- The arm of folding pocket scissors that joins them to the knife.
- Datum: knife pivot, a 2.42 mm pin; x along the arm. Height available: 0.99 mm. The other arm slides on the underside.
- A holding spring rests 3.6 mm from the pivot, shut and open, and is lifted 1 mm between. Shut, the arm dips 5 degrees; open, 175 degrees on, a shoulder 4.5 mm out stops it.
- Scissor rivet: 1.42 mm, at (44.7, 0).
- Other arm, closed: edge from (53.9, 1.7) to (73.6, 1.1), its metal below; thumb lever's underside at y = 1.5, from x = 17.2 toward the rivet, to be stopped there.
- A return spring of flat wire must be held: loop 2.27 mm across at (17, -1.1), stem 1.5 mm wide toward +x.
- Shut, the handle's rim runs 8.3 mm below the pivot; a thumbnail opens the tool.
- 300,000 a year.

The height leaves 0.92 mm of steel and 0.07 mm of play, so the arm is a thin blank of 420 stainless. It is cut from 1.21 mm strip, hardened to 54 HRC and ground flat, since the other arm wipes on its underside.

The cutting edge runs from (53.8, -1.2) to (73.6, 1). Closed, it overlaps the other edge by 2.9 mm at the root and almost nothing at the tip, so the cut travels outward. A 60 degree bevel keeps the edge stout.

The return spring sits in a keyhole: a 2.2 mm hole grips the 2.27 mm loop, and a 1.5 mm slot guides the stem. Above the arm's narrow middle, open space lets the spring work under the lever. A shoulder at y = 1.5 stops the lever.

Toward the belly the arm swells to a hump near x = 35, which stands outside the handle's rim and carries a nail nick 0.3 mm deep. The tang has the two flats and the 4.6 mm round butt that work the holding spring.

The part in CadQuery (millimetres):

```python
"""Fixed scissor arm."""

from math import cos, hypot, radians, sin, tan
import cadquery as cq


def turned(x, y, angle):
    a = radians(angle)
    return x * cos(a) - y * sin(a), x * sin(a) + y * cos(a)


THICK = 1.9
HALF_T = 0.92
PIN_HOLE = 2.5
HEAD_SHUT = -5
FLAT, BUTT_R, SHOULDER, SHORT_KICK = 3.6, 4.6, 4.5, 5.5
BUTT = [(*turned(-2.95, FLAT, -HEAD_SHUT), 0.5), (-BUTT_R / cos(radians(38)), 0, BUTT_R), (-2.95, -FLAT, 0.5), (SHOULDER, -FLAT, 0.5)]
SHORT_TANG = [(*turned(SHORT_KICK, FLAT, -HEAD_SHUT), 2), *BUTT]
NICK_TILT = 30
EDGE_LAND = 0.04
RIVET_X = 44.7
RIVET_HOLE = 1.5
LEVER_Y = 1.5
SHEAR_ANGLE = 60
SEAT, SEAT_D, SEAT_SLOT = (17, -1.1), 2.2, 1.5
SLOT_LOW, SLOT_HIGH = SEAT[1] - SEAT_SLOT / 2, SEAT[1] + SEAT_SLOT / 2
FIXED_EDGE = [(53.8, -1.2), (73.6, 1)]
FIXED_ARM = [*SHORT_TANG, (SHOULDER, -5.8, 0.5), (29, -4.6, 8), (35.5, -9.7, 3.2), (42.8, -3.8, 5), (53, -3.1, 0.5), (53.8, -1.2, 0.4), (73.6, 1, 0.35), (67, 4.2, 20), (40.8, 3.6, 1.2), (39.3, -2, 2.5),
             (SEAT[0], SLOT_LOW, 0), (SEAT[0], SLOT_HIGH, 0), (19.9, SLOT_HIGH, 0.3), (19.3, LEVER_Y, 1), (11, LEVER_Y, 1)]
FIXED_NICK = (35.7, -6.9, 4.8, 0.3, 0)


def outline(corners):
    """A closed outline through (x, y, radius) corners."""
    sketch = cq.Workplane("XY")
    for i, (x, y, r) in enumerate(corners):
        corner = cq.Vector(x, y)
        back = (cq.Vector(*corners[i - 1][:2]) - corner).normalized()
        ahead = (cq.Vector(*corners[(i + 1) % len(corners)][:2]) - corner).normalized()
        half = back.getAngle(ahead) / 2
        start = corner + back * (r / tan(half))
        sketch = sketch.lineTo(start.x, start.y) if i else sketch.moveTo(start.x, start.y)
        if r:
            middle = corner + (back + ahead).normalized() * (r / sin(half) - r)
            end = corner + ahead * (r / tan(half))
            sketch = sketch.threePointArc((middle.x, middle.y), (end.x, end.y))
    return sketch.close()


def bevel(edge, z, angle, after):
    """What the wheel takes off: the metal lies left of the edge and rises from z at that angle."""
    (x0, y0), (x1, y1) = edge
    dx, dy = x1 - x0, y1 - y0
    slope = tan(radians(angle))
    return (
        cq.Workplane(cq.Plane(origin=(x0, y0, z), xDir=(-dy, dx, 0), normal=(dx, dy, 0)))
        .polyline([(-0.8, -0.8 * slope), (THICK / slope, THICK), (-0.8, THICK)])
        .close()
        .extrude(hypot(dx, dy) + after)
    )


def nick_arc(length, depth):
    """Radius and depth of the arc on which the leaning vee cutter dips into the face."""
    dip = depth / cos(radians(NICK_TILT))
    return (length ** 2 / 4 + dip ** 2) / (2 * dip), dip


def nick(spec, z):
    """A nail nick in the face at z: a steep wall on the -y side, where the nail pulls, and a shallow floor."""
    x, y, length, depth, angle = spec
    radius, dip = nick_arc(length, depth)
    return (
        cq.Workplane("YZ")
        .polyline([(0, radius), (-2, radius - 2), (2, radius - 2)])
        .close()
        .revolve(360, (0, 0, 0), (1, 0, 0))
        .translate((0, 0, radius - dip))
        .rotate((0, 0, 0), (1, 0, 0), -NICK_TILT)
        .rotate((0, 0, 0), (0, 0, 1), angle)
        .translate((x, y, z))
    )


result = (
    outline(FIXED_ARM)
    .extrude(HALF_T)
    .faces(">Z")
    .workplane(origin=(0, 0, HALF_T))
    .hole(PIN_HOLE)
    .pushPoints([SEAT])
    .hole(SEAT_D)
    .pushPoints([(RIVET_X, 0)])
    .hole(RIVET_HOLE)
    .cut(nick(FIXED_NICK, HALF_T))
    .cut(bevel(FIXED_EDGE, EDGE_LAND, SHEAR_ANGLE, 1))
)
```
